The last piece of our 20 kg robot arm holds the customer's tool. Its face is z = 0; angles count from the pin.

- Tool: boss Ø63 h8 × 6.5, recess Ø31.5 H7 × 6.2, pin hole Ø6 H7 × 6.2 on Ø50, six M6 threads 8 mm deep on the same circle, the first at 30°.
- Sockets: two with M12 bodies, at z = 24, 0° and 180°, each needing a flat seat 20 mm wide.
- Wrist: a Ø81.94 spigot with its face at z = 58.2, 10 mm deep, with a 1 mm O-ring in the 1.4 mm chamfer of its face, sixteen radial M3 threads 5 mm in, the first at 11.25°, and a Ø3 dowel at radius 37.75, 0°. A Ø94 seat is needed over them.
- Light ring and trim ring, glued on all round to keep water out: bore Ø94.1, outside Ø97, from z = 39.2 to 57.8, over an LED strip 5 mm wide at z = 43.7.
- Circuit board: Ø67, put in from the wrist side, on four M3 spacers at radius 25, at 60°, 120°, 240° and 300°, standing at z = 12.5. About 6 W must leave through them.

Peak torque 107 Nm; wet halls; 600 a year.

Tool loads, heat and looks all favour one solid aluminium cup. I turn it from 6061 bar, mill and drill it, then polish and anodise it. It is 68.2 mm long and Ø97.

The floor is 12.5 mm thick round the M6 holes, 6.3 mm behind the recess and 6 mm outside the boss. The M6 drill holes go 10 mm deep and the drill's point 1.5 mm further, so 1 mm stays closed against water. The spacers' M3 holes lie between the M6 ones on the same circle, 12.9 mm apart. The floor also spreads the board's heat.

Inside, the cup opens to Ø78 for the sockets' wiring, then narrows to Ø69 towards the wrist, which still lets the Ø67 board through. Each socket gets a flat milled 43.5 mm from the axis, 22 mm high, with 4.5 mm of wall for its thread.

From z = 39.2 the outside drops to Ø94 for the two rings. A groove 6 mm wide and 1.5 mm deep sinks the LED strip under them, and a Ø3 hole leads its wire inside. The wrist end is a rim 6 mm thick, enough to sink the screw heads.

The model, in build123d:

```python
"""Tool flange."""

from dataclasses import dataclass
from types import SimpleNamespace
from build123d import *

WRIST_OFFSET = 128
FLANGE_OFFSET = 125.2
FIT = 0.04  # play of a slip fit, on the diameter
LEAD = 0.5  # lead-in chamfer
PITCH = {3: 0.5, 4: 0.7, 5: 0.8, 6: 1, 12: 1, 20: 1.5}
CLEARANCE = {3: 3.4, 4: 4.5, 5: 5.5, 6: 6.6}
SUNK_HEAD, SUNK_BELOW = 2.24, 0.3  # ISO 10642 head over thread diameter; how far it lies under the surface
STEP = 2  # depth of the seat of a band or ring
RIM_GAP = 1  # between a housing's mouth and the rim that turns before it
BEARING_W = 7
LID_RECESS = 1.5
ENCODER_H = 5.5
ENCODER_GAP = 0.5
READER_T = 1.5
BOARD_T = 1.6
HEAT_PLATE_T = 5
PAD_T = 0.5
ROTOR_SEAL_W, WAVE_GAP = 4, 2.2  # the lip seal on the rotor's end; from the output flange to the wave generator
POST_ANGLES = (60, 120, 240, 300)
BUS_PLUG = (4, 10.5, 7)


@dataclass(frozen=True)
class Coupling:
    """A spigot in a rim, with a dowel in its face, an O-ring behind its chamfer and radial screws under a band"""
    dia: float
    spigot: float
    play: float
    bore: float
    length: float
    screw: int
    screw_length: int
    count: int
    pin: int
    pin_length: int
    cord: float

    @property
    def seat(self): return self.dia - 2 * STEP
    @property
    def chamfer(self): return 1.4 * self.cord  # squeezes the O-ring by 18%
    @property
    def pin_at(self): return Pos((self.spigot + self.bore) / 4, 0, 0)


SMALL_RIM = Coupling(dia=98, spigot=82, play=0.06, bore=69, length=10, screw=3, screw_length=12, count=16, pin=3, pin_length=8, cord=1)


@dataclass(frozen=True)
class Rear:
    """What stands behind the motor"""
    name: str
    tube: tuple  # cable tube: outside, bore
    tube_bearing: tuple  # bore, outside
    shaft_bore: float
    wave_seat: float
    rotor_seal: float  # outside
    wave_clip: tuple  # DIN 471: groove diameter, thickness
    bearing: tuple  # both of the rotor's: bore, outside
    bearing_clip: tuple  # DIN 472: groove diameter, thickness
    magnet_seat: float
    brake_seat: float
    encoder_seat: float
    key: tuple  # width and height, length, depth in the shaft
    wall: float
    brake: tuple  # diameter, height, screw circle
    brake_watts: int
    screw: int
    brake_screw_length: int
    post_r: float
    posts: tuple  # under the heat plate and over the board: length, stud, across flats
    board_d: float
    bridge: float  # half width of the three-phase bridge on the board
    way: float  # hole in board and cable plate
    waist: float  # half width of the cable plate at its middle
    harness_plug: tuple  # thick, wide, high; its free half passes the cable tube, after the bus plug
    poles: tuple  # its two pins: distance from the middle, hole
    harness_amps: tuple  # lasting, peak
    power_wire: float
    motor_plug: tuple
    window_plug_x: float
    tube_plug_x: float
    phase_wire: float
    phase_pitch: float
    amps: int  # peak phase current

    @property
    def clip_land(self): return 3 * (self.bearing_clip[0] - self.bearing[1]) / 2  # DIN 472: three groove depths stand behind the groove
    @property
    def wire_pitch(self): return self.power_wire + 0.2
    @property
    def plug_row(self): return self.harness_plug[1] + 1 + BUS_PLUG[1]  # harness plug and bus plug stand in a row along y
    @property
    def harness_plug_y(self): return (self.plug_row - self.harness_plug[1]) / 2
    @property
    def bus_plug_y(self): return (BUS_PLUG[1] - self.plug_row) / 2


WRIST = Rear("Wrist", tube=(16, 12), tube_bearing=(15, 21), shaft_bore=17, wave_seat=24, rotor_seal=32, wave_clip=(22.9, 1.2), bearing=(25, 37), bearing_clip=(39, 1.5),
             magnet_seat=30, brake_seat=24, encoder_seat=22, key=(3, 8, 1.8), wall=6, brake=(54, 15, 47), brake_watts=6, screw=3, brake_screw_length=20,
             post_r=31, posts=((30, 6, 5.5), (10, 12, 5.5)), board_d=73, bridge=17, way=15, waist=11, harness_plug=(5.2, 10.2, 9), poles=(2.5, 2), harness_amps=(20, 40), power_wire=2.4,
             motor_plug=(5, 12, 9), window_plug_x=24, tube_plug_x=-16, phase_wire=1.8, phase_pitch=3.8, amps=15)


@dataclass(frozen=True)
class Size:
    """One size of joint. Its origin is where the branch's axis (+x) meets the joint's; the cover is at +z, the output at -z."""
    name: str
    rim: Coupling
    rear: Rear
    wall: float
    face: float  # from the origin to the output flange's face
    branch: float  # from the origin to the branch's shoulder
    seam: float  # height of the slanted seam on the axis
    blend: tuple  # radius at the crotch, at the sides
    ring: tuple  # the blue ring: from the output flange's face, width
    crown: tuple  # the cover's top: height on the axis, tilt
    near_edge: tuple  # the cover's round edge over the branch: width, height
    far_edge: tuple
    cover_wall: float
    cover_screw: int
    cover_circle: float
    cover_screws: tuple  # on each side: angle, height of the head's seat, length
    gear: int
    ratio: int
    spline: tuple  # circular spline: outside, thickness, screw circle
    cross_roller: tuple  # width, track diameter, outer screw circle
    brim: float
    gear_screw: int
    gear_screw_lengths: tuple  # outer ring, inner ring
    recess: float
    web: float
    seal: tuple  # outside, width
    flange_t: float
    shoulder_ring: float
    stator: tuple  # outside, bore, stack, end turns
    sleeve: float
    motor_nm: tuple
    brake: tuple  # its name, Nm
    torque: tuple
    speed: int
    grams: tuple  # flexspline, circular spline, wave generator, inner ring, outer ring, stator, magnet ring

    @property
    def radius(self): return self.rim.dia / 2
    @property
    def gear_d(self): return self.rim.dia - 2 * self.wall
    @property
    def pitch_d(self): return self.gear * 2.54
    @property
    def z_mouth(self): return -self.face + self.rim.length + RIM_GAP
    @property
    def z_spline(self): return -self.face + self.recess + self.web
    @property
    def z_roller(self): return self.z_spline + self.spline[1]
    @property
    def z_brim(self): return self.z_roller + self.cross_roller[0]
    @property
    def z_lid(self): return self.z_brim + self.brim
    @property
    def z_carrier(self): return self.z_lid + self.flange_t
    @property
    def z_shoulder(self): return self.z_carrier + self.flange_t
    @property
    def z_front(self): return self.z_carrier - LID_RECESS - self.rear.clip_land - self.rear.bearing_clip[1] - BEARING_W  # the locating bearing
    @property
    def z_seal(self): return self.z_spline - ROTOR_SEAL_W
    @property
    def z_wave(self): return self.z_spline + WAVE_GAP
    @property
    def z_stack(self): return self.z_carrier + 2 + self.stator[3]
    @property
    def z_floor(self): return self.z_stack + self.stator[2] + self.stator[3] + 2
    @property
    def z_back(self): return self.z_floor + self.rear.wall
    @property
    def z_motor_ring(self): return self.z_back + self.rear.brake[1] + ENCODER_GAP
    @property
    def z_output_ring(self): return self.z_motor_ring + ENCODER_H + READER_T + 2 * ENCODER_GAP
    @property
    def z_heat_plate(self): return self.z_back + self.rear.posts[0][0]
    @property
    def z_board(self): return self.z_heat_plate + HEAT_PLATE_T + PAD_T
    @property
    def z_plate(self): return self.z_board + BOARD_T + self.rear.posts[1][0]


SMALL = Size("Small", SMALL_RIM, WRIST, wall=4, face=67, branch=WRIST_OFFSET - 67, seam=39.5, blend=(5, 17), ring=(2.5, 5.5),
             crown=(76.5, 3.5), near_edge=(8, 9), far_edge=(12, 15), cover_wall=2, cover_screw=3, cover_circle=41, cover_screws=((45, 69, 25), (135, 64, 45)),
             gear=20, ratio=100, spline=(70, 8.5, 62), cross_roller=(17, 74, 84), brim=3, gear_screw=3, gear_screw_lengths=(35, 20), recess=7.5, web=4.5, seal=(92, 4),
             flange_t=3, shoulder_ring=11, stator=(68, 40, 18, 6), sleeve=74, motor_nm=(0.8, 1.5), brake=("Wrist", 1), torque=(60, 107), speed=210, grams=(65, 110, 100, 160, 260, 330, 62))
TOOL_D, TOOL_BOSS, TOOL_RECESS, TOOL_CIRCLE, TOOL_PIN = 97, (63, 6.5), (31.5, 6.2), 50, (6, 6.2)
TOOL_THREAD, TOOL_THREAD_DEPTH, TOOL_THREADS = 6, 8, 6
TOOL_LENGTH = FLANGE_OFFSET - SMALL.face
TOOL_FLOOR, TOOL_BORE = 12.5, 78
TOOL_PLUG_Z, TOOL_FLAT, TOOL_FLAT_W, TOOL_PLUG_THREAD = 24, 43.5, 22, 12
LIGHT_Z = 39.2
LIGHT_W = 9
STRIP_GROOVE = (6, 1.5)
TOOL_POST_R = 25
ON_END = (Align.CENTER, Align.CENTER, Align.MIN)
TO_X = Rot(0, 90, 0)  # lays z along x


def turn(angle): return Rot(0, 0, angle)


def up(z): return Pos(0, 0, z)


def circle_of(diameter, count, z, start=0, down=False):
    """Places on a screw circle; their z points out of the work."""
    return [turn(start + 360 * i / count) * Pos(diameter / 2, 0, z) * Rot(180 * down, 0, 0) for i in range(count)]


def radial(c, radius):
    """Places of a coupling's radial screws."""
    return [turn(360 * (i + 0.5) / c.count) * Pos(radius, 0, c.length / 2) * TO_X for i in range(c.count)]


def section(points):
    """Half the section of a round piece, from (diameter, z); a third number chamfers that corner, a negative one rounds it."""
    with BuildSketch() as sketch:
        with BuildLine():
            Polyline(*[(p[0] / 2, p[1]) for p in points], close=True)
        make_face()
        for d, z, size in [p for p in points if len(p) == 3]:
            corner = sketch.vertices().sort_by_distance((d / 2, z, 0))[0]
            chamfer(corner, size) if size > 0 else fillet(corner, -size)
    return Plane.XZ * sketch.sketch


def turned(points):
    with BuildPart() as piece:
        revolve(section(points), Axis.Z)
    return piece.part


def ring(outside, bore, z0, z1):
    return [(bore, z0), (outside, z0), (outside, z1), (bore, z1)]


def holes(places, d, depth, kind="plain", through=False, past=1):
    """A group of like holes: plain, tap, ream, or sink for a countersunk screw of that size. past: how far the drill goes beyond the reamer."""
    return SimpleNamespace(places=places, d=d, depth=depth, kind=kind, through=through, past=past)


def pilot(h):
    """Diameter and depth of the drill that goes first."""
    if h.kind == "tap":
        return h.d - PITCH[h.d], h.depth + 2 * PITCH[h.d]
    if h.kind == "ream":
        return h.d - 0.2, h.depth + h.past
    return (CLEARANCE[h.d] if h.kind == "sink" else h.d), h.depth


def sink_d(screw): return SUNK_HEAD * screw + 2 * SUNK_BELOW


def drill(*groups):
    """Cuts groups of holes in the piece that is being built."""
    for h in groups:
        d, depth = pilot(h)
        if h.kind == "sink":
            mouth = [(d, (d - sink_d(h.d)) / 2), (sink_d(h.d) + 0.4, 0.2), (0, 0.2)]
        else:
            mouth = [(d, -h.depth)] * (depth > h.depth) + [(h.d, -h.depth)] * (d < h.d) + [(h.d, 0.1), (0, 0.1)]
        cutter = turned([(0, -depth), (d, -depth), *mouth])
        add([place * cutter for place in h.places], mode=Mode.SUBTRACT)


def rim_holes(c, at=Location()):
    return [holes([at * p for p in radial(c, c.seat / 2)], c.screw, (c.seat - c.spigot) / 2 + 1, "sink", through=True),
            holes([at * c.pin_at], c.pin, c.pin_length / 2 + 0.5, "ream", past=0)]


def rim_outline(c, z=0):
    """From the outer edge of a rim's end in to its shoulder's bore."""
    return [(c.seat, z + c.length, LEAD), (c.spigot, z + c.length, LEAD), (c.spigot, z), (c.bore, z)]


TOOL_PLUG_PLACES = [turn(angle) * Pos(TOOL_FLAT, 0, TOOL_PLUG_Z) * TO_X for angle in (0, 180)]  # eight pins, four pins
STRIP_Z = LIGHT_Z + LIGHT_W / 2


def tool_post_places(z): return [turn(angle) * Pos(TOOL_POST_R, 0, z) for angle in POST_ANGLES]


def tool_flange_outline():
    c, (boss, boss_h), (recess, recess_h) = SMALL_RIM, TOOL_BOSS, TOOL_RECESS
    z_neck = TOOL_LENGTH - 8
    return [(0, recess_h), (recess, recess_h), (recess, 0, LEAD), (boss - FIT / 2, 0, LEAD), (boss - FIT / 2, boss_h), (TOOL_D, boss_h, 1), (TOOL_D, LIGHT_Z), (c.seat, LIGHT_Z),
            *rim_outline(c, TOOL_LENGTH), (c.bore, z_neck), (TOOL_BORE, z_neck - (TOOL_BORE - c.bore)), (TOOL_BORE, TOOL_FLOOR + 2), (c.bore, TOOL_FLOOR + 2), (c.bore, TOOL_FLOOR), (0, TOOL_FLOOR)]


def tool_flange_holes():
    return [holes(circle_of(TOOL_CIRCLE, TOOL_THREADS, 0, 30, down=True), TOOL_THREAD, TOOL_THREAD_DEPTH, "tap"),
            holes(circle_of(TOOL_CIRCLE, 1, 0, down=True), *TOOL_PIN, "ream"),
            holes(TOOL_PLUG_PLACES, TOOL_PLUG_THREAD, TOOL_FLAT - TOOL_BORE / 2 + 1, "tap", through=True),
            holes(tool_post_places(TOOL_FLOOR), 3, 7.5, "tap"),
            holes([turn(90) * Pos(SMALL_RIM.seat / 2, 0, STRIP_Z) * TO_X], 3, 12, through=True),
            *rim_holes(SMALL_RIM, up(TOOL_LENGTH))]


wide, deep = STRIP_GROOVE
with BuildPart() as piece:
    revolve(section(tool_flange_outline()), Axis.Z)
    revolve(section(ring(TOOL_D, SMALL_RIM.seat - 2 * deep, STRIP_Z - wide / 2, STRIP_Z + wide / 2)), Axis.Z, mode=Mode.SUBTRACT)
    with Locations(*TOOL_PLUG_PLACES):
        Box(TOOL_FLAT_W, TOOL_D, 10, align=ON_END, mode=Mode.SUBTRACT)
    drill(*tool_flange_holes())

result = piece.part
```
